The camera head of an indoor robot turns on a servo, and this part holds that servo above the body's cover. Datum is the pan axis at the cover's seat. M3 screws come up through the seat at 16.8 mm to each side, 18 and 44 mm behind the axis, in a notch 42.6 mm wide that ends 51.3 mm behind it. The servo's disc, 20 mm across, must face up at 58 mm; its case reaches 10.2 mm forward, 35 rearward, 12.35 to each side and 3.5 to 34.5 mm below the disc's face, with M2 holes in its top 8.3 and 29 mm behind the axis, 20.5 apart. Two head leads, one with a fixed USB-A plug, come up from below and leave rearward through a grommet for a 20.5 mm hole in a 3 mm wall. Loads are 2.9 N m of servo torque and 20 N knocks on the head, 80 mm above the disc. Ten a year.

I make it a hollow post, open below and closed on top, so that the servo goes up into it and hangs from the roof by four M2 screws. Sintered PA12 gives the deep pocket without a tool.

The post is 42 mm wide. Beside the 25.3 mm pocket that leaves 8.35 mm of flank, kept solid round the screws: enough for the M3 inserts with about 2 mm on either side. A 20 N knock gives 20 × 0.138 = 2.8 N m at the seat, or 41 N on each of two screws.

The roof is 4 mm thick, with 2 mm left under the screw heads. A 21 mm hole lets the disc turn 0.5 mm below the surface. The two counterbores next to it run into that hole, because the sliver between them would break off.

The pocket goes on rearward behind the servo to the 3 mm rear wall, where the leads rise to the grommet hole, 40.5 mm above the seat. The USB plug is passed through before the servo goes in.

CAD program (CadQuery, mm):

```python
"""Neck. x runs across, y rearward and z up; the pan axis meets the cover's seat at (0, 66, 190.5)."""

import math
import cadquery as cq

FIT = 0.3
WALL = 3
LEAD = 0.4  # lead-in chamfer
M2_CLEAR = 2.3
M2_HEAD = 4.5
INSERT_D = 4
INSERT_HOLE = 7
SERVO_NOSE = 10.2
SERVO_HALF_W = 12.35
SERVO_HALF_H = 15.5
SERVO_SCREW_FAR = 29
SERVO_SCREW_NEAR = 8.3
SERVO_SCREW_Y = 10.25
DISC_D = 20
CASE_GRIP = 2
POCKET_HALF = SERVO_HALF_W + FIT
NECK_HALF, NECK_Y, NECK_Z, NECK_ROOF = 21, (46, 117), (190.5, 249), 4
NECK_SCREWS = [(x, y) for x in (-16.8, 16.8) for y in (84, 110)]
NECK_ROOM_REAR = NECK_Y[1] - WALL
GROMMET_Z = 231
GROMMET_HOLE = 20.5
NECK_HOLES = [(x, 51.5) for x in (-14, 14)]
PAN_Y = 66
PAN_SERVO_Z = NECK_Z[1] - NECK_ROOF - SERVO_HALF_H
SIGNS = (-1, 1)


def block(half, y, z):
    return cq.Workplane("XY", origin=(0, y[0], z[0])).box(
        2 * half, y[1] - y[0], z[1] - z[0], centered=(True, False, False)
    )


def pocket(half, y, z):
    """A square pocket that opens downward, with a lead-in."""
    lead = (
        cq.Workplane("XY", origin=(0, sum(y) / 2, z[0]))
        .rect(2 * (half + LEAD), y[1] - y[0] + 2 * LEAD)
        .extrude(LEAD, taper=45)
    )
    return block(half, y, z).union(lead)


def make_neck():
    roof = NECK_Z[1] - NECK_ROOF
    seat_depth = NECK_ROOF - CASE_GRIP
    neck = block(NECK_HALF, NECK_Y, NECK_Z).edges("|Z").fillet(3)
    neck = neck.cut(pocket(POCKET_HALF, (PAN_Y - SERVO_NOSE - FIT, NECK_ROOM_REAR), (NECK_Z[0], roof)))
    neck = neck.cut(block(NECK_HALF - WALL, (NECK_Y[0] + WALL, NECK_SCREWS[0][1] - 6), (NECK_Z[0], PAN_SERVO_Z)))

    # the head's leads leave rearward, under a closed roof
    grommet = cq.Workplane("XZ", origin=(0, NECK_Y[1], GROMMET_Z)).circle(GROMMET_HOLE / 2).extrude(WALL)
    neck = neck.cut(grommet)

    servo_screws = [(s * SERVO_SCREW_Y, PAN_Y + y) for s in SIGNS for y in (SERVO_SCREW_NEAR, SERVO_SCREW_FAR)]
    neck = (
        neck.faces(">Z").workplane(origin=(0, 0, 0))
        .pushPoints([(0, PAN_Y)]).hole(DISC_D + 1, NECK_ROOF)
        .faces(">Z").workplane(origin=(0, 0, 0))
        .pushPoints(NECK_HOLES).hole(M2_HEAD, WALL)
        .faces(">Z").workplane(origin=(0, 0, 0))
        .pushPoints(servo_screws).cboreHole(M2_CLEAR, M2_HEAD, seat_depth, NECK_ROOF)
    )

    for s in SIGNS:  # the two counterbores beside the disc open into its bore
        x = s * SERVO_SCREW_Y
        slot = (
            cq.Workplane("XY", origin=(x / 2, PAN_Y + SERVO_SCREW_NEAR / 2, roof + CASE_GRIP))
            .slot2D(
                math.hypot(x, SERVO_SCREW_NEAR) + M2_HEAD,
                M2_HEAD,
                math.degrees(math.atan2(SERVO_SCREW_NEAR, x)),
            )
            .extrude(NECK_ROOF)
        )
        neck = neck.cut(slot)

    # seen from below, y runs the other way
    return (
        neck.faces("<Z").workplane(origin=(0, 0, 0))
        .pushPoints([(x, -y) for x, y in NECK_SCREWS])
        .cskHole(INSERT_D, INSERT_D + 2 * LEAD, 90, INSERT_HOLE)
    )


result = make_neck()
```
